Inside a welded steel column a drag chain hangs in the middle, and its fixed end needs something to hang from.

- The nearest frame member is a horizontal tube, 76.2 mm high, whose inner face lies 163.4 mm from the column's middle.
- The chain's end plate is 112 mm wide, centred on the middle, and lies flat against the side of this part for good.
- Load: chain, hoses and jerks, taken as 50 N.
- The far side of the column must stay open for hands and hoses.
- The part is fixed for good and painted with the column.
- One for each column, 20 a year.

The part is a short arm from one side. Reaching right across the column would be stiffer, but it would close the side that must stay open.

It has to pass the middle by half the plate's width, 56 mm. I let it pass by 60 mm, so that the plate's weld has an end to stop on, and the length becomes 163.4 + 60 = 223.4 mm.

The load hardly matters: 50 N at 163 mm is 8 N m, or about 1 MPa in square tube of 50.8 mm with 3 mm wall. I choose that S235 section for its flat side, which takes the plate, and because it fits within the 76.2 mm member with room for a weld all round. Both ends are sawn square, with no holes.

CAD program (OpenSCAD, mm):

```openscad
// Chain stub. z = 0 is the end on the frame member's inner face; the column's middle lies at z = 163.4.

$fn = 96;

TUBE = 76.2; // 3 inch square tube
LIGHT = [50.8, 50.8, 3]; // w, h, wall
CHAIN_LUG = [120, 70];
COLUMN_GAUGE = 403;

function corner_radius(wall) = 1.5 * wall;

module rounded_rectangle(w, h, r) {
    offset(r = r)
        square([w - 2 * r, h - 2 * r], center = true);
}

// Hollow section along z from 0
module tube(section, length) {
    w = section[0];
    h = section[1];
    wall = section[2];

    linear_extrude(height = length)
        difference() {
            rounded_rectangle(w, h, corner_radius(wall));
            rounded_rectangle(w - 2 * wall, h - 2 * wall, corner_radius(wall) - wall);
        }
}

tube(LIGHT, (COLUMN_GAUGE - TUBE + CHAIN_LUG[0]) / 2);
```
